This open-topped housing keeps a robot mower's electronics dry to IP66 and joins its front and rear frames; 10,000 a year. Measured from the floor's underside, the centreline and the front axle (y rearward), it holds a 172 × 92 × 74 mm battery at y 102, boards of 140 × 92 and 180 × 78 mm at y 2 and 191, 30 mm up, and a 140 × 54 mm computer plate at y 339, 62 mm up, whose 58 × 42 mm heat sink hangs outside, while a flat lid closes it 82 mm up on a 3 mm cord. The front frame takes screws at (±81, −22), (±81, 42) and (0, −57), the rear frame at (±50, 250), (±50, 290) and, 48 mm higher, (±50, 390); a 146 × 42 mm cooler block enters through the floor at y 191, and each axle, 525 mm apart, carries 170 N. The lift motor stands on the floor at (0, 280), and five sockets snap into 24 mm holes at (±36, −48), (47, 40) and, 48 mm higher, (±15.5, 388). The floor also takes screws from the side pods at (±84, 236), (±84, 288) and (±70, 268), and from the body's sills at (±91, 76) and (±91, 118). The pods hang from the rim as well, at (±110, 230.4) and (±110, 303.6), and the body shell's screws pass through it at (±92.7, −47.6), (±109.7, 190) and (±109.7, 380).

The housing has to be a seal and a beam at once. One moulding in PP-GF30 does both without a full-length frame, and glass-filled polypropylene takes up hardly any water.

The walls are 3 mm with 1.5° draft. Behind the battery and boards the floor steps up 48 mm, which makes the high face for the rear frame. That shallow section is the weak one: 170 N × 219 mm = 37 N·m gives about 8 MPa.

A 13 mm wide, 4 mm thick flange runs round the rim. Its groove is 3.8 mm wide and 2.25 mm deep, so the cord is squeezed by a quarter, and the lid screws stand outside it. The frame screws enter blind bosses from below, so none opens a way for water. Ribs 2.4 mm thick stiffen the floor and locate the battery. A raised collar surrounds the window under the computer plate and carries its gasket above the floor.

CAD program (CadQuery, mm):

```python
"""Tub. z counts from the ground, so the floor's underside lies at z = 180; y counts rearward from the front axle."""

import math
import cadquery as cq

SIDES = (1, -1)
DRAFT = 1.5
RIB_DRAFT = 0.6
WALL = 3
ROOT_R, GROOVE_R = 0.8, 0.4  # fillets at the roots of ribs, and in grooves
PILOT = {2.9: 2.3, 3.5: 2.8, 4.2: 3.4, 4.8: 3.9}  # cored holes for thread-forming screws
CLEAR = {2.9: 3.2, 3: 3.4, 3.5: 3.9, 4: 4.5, 4.2: 4.6, 4.8: 5.3, 5: 5.5}


def slope(angle):
    return math.tan(math.radians(angle))


SILL_SCREWS = [(91, 76), (91, 118)]
FRONT_POSTS = [(s * 92.7, -47.6) for s in SIDES]
REAR_POSTS = [(s * 109.7, y) for s in SIDES for y in (190, 380)]
SHELL_POSTS = FRONT_POSTS + REAR_POSTS
POD_Y = (222, 355)
POD_ARM_Y = 312
POD_SCREWS = [(84, 236), (84, 288), (70, 268)]
POD_HANGERS, HANGER_Z = [(110, POD_Y[0] + 8.4), (110, POD_ARM_Y - 8.4)], 242  # here the side pods also hang from the tub's flange
NOSE_SCREWS = [(s * 81, y) for s in SIDES for y in (-22, 42)] + [(0, -57)]
GASKET_GAP = 1.3
SPINDLE_Y = 280
LIFT_MOTOR_SCREWS = [(s * 15.5, SPINDLE_Y) for s in SIDES]
TAIL_SCREWS = [(s * 50, y) for s in SIDES for y in (250, 290)]
TAIL_UPPER_SCREWS = [(s * 50, 390) for s in SIDES]
TUB_FLOOR_Z, TUB_STEP_Z, TUB_RIM_Z, TUB_STEP_Y = 180, 228, 262, 306
TUB_PLAN, TUB_BACK_Y, FLANGE_W, FLANGE_T = [(58, -74), (102, -26)], 408, 13, 4
LID_SCREWS = [(s * x, y) for s in SIDES for x, y in ((34, -81), (109, 0), (109, 80), (109, 160), (109, 240), (109, 320), (60, 415))] + [(0, 415)]
SOCKET_D = 24
AXLE_SOCKET, NOSE_SOCKET, DECK_SOCKET = (-36, -48), (36, -48), (47, 40)
TAIL_SOCKETS = [(s * 15.5, 388) for s in SIDES]
LIFT_MOTOR_D, LIFT_CORD = 37, 2  # the O-ring round its gearhead is squeezed by a quarter
BATTERY, BATTERY_Y = (172, 92, 74), 102
BOARD_Z = 210
MAIN_BOARD_Y = 2
DRIVE_BOARD_Y = 191
MAIN_BOARD_HOLES = [(x, y) for x in (-65, 65) for y in (-41, 41)]
DRIVE_BOARD_HOLES = [(x, y) for x in (-85, 16.5, 85) for y in (-34, 34)]
PEDESTAL = (146, 42)
COOLER_SCREWS = [(s * x, y) for s in SIDES for x, y in ((40, 158), (87, 180), (40, 227))]
SINK_WINDOW, SINK_COLLAR_T = (60, 46), 4
SPREADER_Y = 339
SPREADER_Z = 242
SPREADER_HOLES = [(x, y) for x in (-62, 62) for y in (-19, 19)]


def both_sides(half):
    """A closed outline from its half at +x."""
    return list(half) + [(-x, y) for x, y in reversed(half)]


def outline(points, r):
    """A wire from corner points, with rounded corners."""
    wire = cq.Wire.makePolygon([cq.Vector(x, y, 0) for x, y in points], close=True)
    return wire.fillet2D(r, wire.Vertices())


def block(size, r, y, wide, narrow, grow=0):
    """A block with rounded corners, centred on x = 0, drafted from height wide to height narrow."""
    return (
        cq.Workplane("XY", origin=(0, y, wide))
        .sketch()
        .rect(size[0] + 2 * grow, size[1] + 2 * grow)
        .vertices()
        .fillet(r + grow)
        .finalize()
        .extrude(narrow - wide, taper=RIB_DRAFT)
    )


def posts(spots, root, tip, d, draft=RIB_DRAFT):
    """Round bosses or cored holes of diameter d at the tip, growing toward the root."""
    height, way = abs(tip - root), cq.Vector(0, 0, 1 if tip > root else -1)
    wide = d / 2 + height * slope(draft)
    return cq.Workplane("XY").newObject(
        [cq.Solid.makeCone(wide, d / 2, height, cq.Vector(x, y, root), way) for x, y in spots]
    )


def holes(spots, mouth, floor, d):
    return cq.Workplane("XY", origin=(0, 0, mouth)).pushPoints(spots).circle(d / 2).extrude(floor - mouth)


def pilots(spots, mouth, floor, screw):
    """Cored holes for thread-forming screws."""
    return posts(spots, mouth, floor, PILOT[screw] - 2 * abs(floor - mouth) * slope(RIB_DRAFT))


def rib(a, b, root, tip, t):
    """A drafted rib from a to b, along x or y, t thick at its root."""
    return (
        cq.Workplane("XY", origin=((a[0] + b[0]) / 2, (a[1] + b[1]) / 2, root))
        .rect(abs(b[0] - a[0]) or t, abs(b[1] - a[1]) or t)
        .extrude(tip - root, taper=RIB_DRAFT)
    )


def inside_corners(body, longer=0):
    """The edges along which two faces meet in a hollow corner."""
    solid = body.solids().val()

    def hollow(edge):
        faces = edge.ancestors(solid, "Face").Faces()
        if len(faces) != 2 or edge.Length() <= longer:
            return False
        middle = edge.positionAt(0.5)
        n1, n2 = (face.normalAt(middle) for face in faces)
        # beside a hollow corner lies material, beside an outer one air
        return n1.cross(n2).Length > math.sin(math.radians(20)) and solid.isInside(middle + (n2 - n1) * 0.05)

    return body.edges().filter(hollow)


MAIN_BOARD_SCREWS = [(x, MAIN_BOARD_Y + y) for x, y in MAIN_BOARD_HOLES]
DRIVE_BOARD_SCREWS = [(x, DRIVE_BOARD_Y + y) for x, y in DRIVE_BOARD_HOLES]
SPREADER_SCREWS = [(x, SPREADER_Y + y) for x, y in SPREADER_HOLES]
BOTH_POD_SCREWS, BOTH_POD_HANGERS, BOTH_SILL_SCREWS = ([(s * x, y) for s in SIDES for x, y in spots] for spots in (POD_SCREWS, POD_HANGERS, SILL_SCREWS))
FLOOR_SOCKETS = [AXLE_SOCKET, NOSE_SOCKET, DECK_SOCKET]
SEAL_DEPTH = 2.25
SEAL_AT = 0.5


def tub_plan(grow=0, z=TUB_RIM_Z):
    """The tub's outline at height z, grown outward."""
    (x0, y0), (x1, y1) = TUB_PLAN
    turn = math.atan2(y1 - y0, x1 - x0)
    half = [
        (x0 + grow * math.tan(turn / 2), y0 - grow),
        (x1 + grow, y1 - grow * math.tan(math.pi / 4 - turn / 2)),
        (x1 + grow, TUB_BACK_Y + grow),
    ]
    return outline(both_sides(half), 12 + grow).translate(cq.Vector(0, 0, z))


def tub_block(grow, bottom):
    """The grown outline, drafted from the rim down to the bottom."""
    narrower = (TUB_RIM_Z - bottom) * slope(DRAFT)
    return cq.Workplane(obj=cq.Solid.makeLoft([tub_plan(grow), tub_plan(grow - narrower, bottom)], True))


def tub_form(inset=0):
    floor, step, r = TUB_FLOOR_Z + inset, TUB_STEP_Z + inset, 1.5 * WALL - inset
    foot, head = (TUB_STEP_Y + 2 - inset - (TUB_RIM_Z - z) * slope(DRAFT) for z in (floor, step))
    profile = (
        cq.Workplane("YZ")
        .polyline([(-100, floor), (foot, floor), (head, step), (450, step), (450, 300), (-100, 300)])
        .close()
        .extrude(120, both=True)
        .edges(cq.selectors.NearestToPointSelector((0, foot, floor)))
        .fillet(r + 0.5)
        .edges(cq.selectors.NearestToPointSelector((0, head, step)))
        .fillet(2 * WALL - r)
    )
    form = tub_block(-inset, floor - 5).intersect(profile)
    return form.faces("<Z").edges("<Y").fillet(r)  # it runs on all round the floor and the step


floor, step, under = TUB_FLOOR_Z + WALL, TUB_STEP_Z + WALL, TUB_RIM_Z - FLANGE_T
side, end = (size / 2 + 1.2 + ROOT_R for size in BATTERY[:2])  # the battery lies between the root fillets of its ribs
frame_bosses = (NOSE_SCREWS + TAIL_SCREWS + BOTH_POD_SCREWS, TUB_FLOOR_Z), (TAIL_UPPER_SCREWS, TUB_STEP_Z)
board_bosses = (MAIN_BOARD_SCREWS + DRIVE_BOARD_SCREWS, floor, BOARD_Z), (SPREADER_SCREWS, step, SPREADER_Z)

tub = tub_form().union(tub_block(FLANGE_W, under))
tub = inside_corners(tub).fillet(WALL / 2)
tub = tub.cut(tub_form(WALL))
groove = cq.Solid.extrudeLinear(tub_plan(SEAL_AT + 1.9), [tub_plan(SEAL_AT - 1.9)], cq.Vector(0, 0, -SEAL_DEPTH))
tub = tub.cut(cq.Workplane(obj=groove))
tub = inside_corners(tub).fillet(GROOVE_R)

for s in SIDES:
    tub = (
        tub.union(rib((-98, BATTERY_Y + s * end), (98, BATTERY_Y + s * end), floor - 1, floor + 12, 2.4))
        .union(rib((s * side, BATTERY_Y - 30), (s * side, BATTERY_Y + 30), floor - 1, floor + 12, 2.4))
        .union(rib((s * 50, BATTERY_Y + end), (s * 50, TUB_STEP_Y - 2), floor - 1, floor + 10, 2.4))
        .union(rib((s * 81, NOSE_SCREWS[0][1]), (s * 81, BATTERY_Y - end), floor - 1, floor + 10, 2.4))
    )
for y in (TAIL_SCREWS[0][1], 20):
    tub = tub.union(rib((-98, y), (98, y), floor - 1, floor + 10, 2.4))
for spots, base in frame_bosses:
    tub = tub.union(posts(spots, base + 2, base + 19.5, 9.8))
for spots, base, top in board_bosses:
    tub = tub.union(posts(spots, base - 1, top, 7))
tub = (
    tub.union(posts(COOLER_SCREWS, floor - 1, floor + 14, 8.4))
    .union(posts(LID_SCREWS, under + 1, under - 12, 7.2))
    .union(block(SINK_WINDOW, 1, SPREADER_Y, step - 1, SPREADER_Z - GASKET_GAP, SINK_COLLAR_T))
)
tub = inside_corners(tub, 3).fillet(ROOT_R)

for spots, base in frame_bosses:
    tub = tub.cut(pilots(spots, base, base + 17, 4.8))
for spots, base, top in board_bosses:
    tub = tub.cut(pilots(spots, top, base - 0.5, 3.5))
tub = (
    tub.cut(pilots(COOLER_SCREWS, TUB_FLOOR_Z, floor + 11.5, 4.2))
    .cut(pilots(LID_SCREWS, TUB_RIM_Z, under - 12, 3.5))
    .cut(holes(SHELL_POSTS, TUB_RIM_Z, under, CLEAR[4.2]))
    .union(posts(BOTH_POD_HANGERS, under + 1, HANGER_Z, 8.4))
)
for x, y in BOTH_POD_HANGERS:
    tub = tub.union(rib((x, y), (x * 0.91, y), under + 1, HANGER_Z, 3))
tub = (
    tub.cut(pilots(BOTH_POD_HANGERS, HANGER_Z, HANGER_Z + 15, 4.2))
    .union(posts(BOTH_SILL_SCREWS, floor - 1, floor + 14, 7))
    .cut(pilots(BOTH_SILL_SCREWS, TUB_FLOOR_Z, floor + 11.5, 3.5))
    .union(posts([(0, SPINDLE_Y)], floor - 1, floor + 5, LIFT_MOTOR_D + 8, DRAFT))
    .cut(posts([(0, SPINDLE_Y)], floor + 5, floor, LIFT_MOTOR_D + 1.5 * LIFT_CORD))
    .cut(block(PEDESTAL, 5, DRIVE_BOARD_Y, floor + 11, TUB_FLOOR_Z, 0.5))
    .cut(block(SINK_WINDOW, 1, SPREADER_Y, SPREADER_Z, TUB_STEP_Z))
    .cut(holes(FLOOR_SOCKETS, TUB_FLOOR_Z, floor, SOCKET_D))
    .cut(holes(TAIL_SOCKETS, TUB_STEP_Z, step, SOCKET_D))
    .cut(holes([(0, SPINDLE_Y)], TUB_FLOOR_Z, floor, 12.2))
    .cut(holes(LIFT_MOTOR_SCREWS, TUB_FLOOR_Z, floor, CLEAR[3]))
)

result = tub
```
